Design the bush that guides the pull rod of a spring balancer on a robot arm. The rod is hard chromed, 44.83 mm over the chrome, and slides 229 mm at up to 0.34 m/s; the weight of piston and springs on its inner end presses it sideways with about 2 kN. The bush sits in an iron neck, in a bore of 55 mm that is 81 mm deep from the outer face and ends on a shoulder with a 49 mm hole. A wiper fills the first 7 mm of that bore, and a grease hole of 9 mm enters 14 mm from the face and must stay open. Dust and wash-down reach the outside. Yearly need: 1,500.

Greased sliding on chrome under a side load suits phosphor bronze, turned from cast tube so that little of it becomes chips.

The bush stands on the shoulder at 81 and ends 21 from the face. That makes it 60 long and leaves the grease hole 2.5 clear, with a ring of grease between bush and wiper. The mean pressure is 2,000 / (45 × 60) = 0.7 MPa; the length mainly keeps the rod from tilting.

Outside it is 55.08, a press of 0.08 that needs no screw. Pressing closes the bore by about 0.07, so it is turned to 45.00 and ends near 44.93, some 0.1 over the rod. A 1 mm chamfer leads the bush into the neck. The bore has 2 mm at the grease end and 1 mm at the other.

The part in OpenSCAD (millimetres):

```openscad
// Guide bush, along z. The neck's outer face lies at z = 326, and the shoulder that the bush stands on at z = 245.

$fn = 96;

BUSH_PRESS = 0.08;

// The point on the way from corner b to its neighbour n, at b's chamfer.
function toward(b, n) =
    let (p = [b[0], b[1]], q = [n[0], n[1]])
    p + (q - p) * b[2] / norm(q - p);

// A profile (r, z) in which a third figure chamfers the corner.
function broken(points) =
    let (n = len(points))
    [for (i = [0 : n - 1], step = [n - 1, 1])
        toward(points[i], points[(i + step) % n])];

GUIDE_X = [245, 305];
ROD_D = 45;
GUIDE_D = 55;

// The radius of a bush that is pressed into a bore of d.
function tight(d) = (d + BUSH_PRESS) / 2;

GUIDE_BUSH = [
    [ROD_D / 2, GUIDE_X[0], 1],
    [tight(GUIDE_D), GUIDE_X[0], 1],
    [tight(GUIDE_D), GUIDE_X[1], 0.5],
    [ROD_D / 2, GUIDE_X[1], 2]
];

rotate_extrude()
    polygon(broken(GUIDE_BUSH));
```
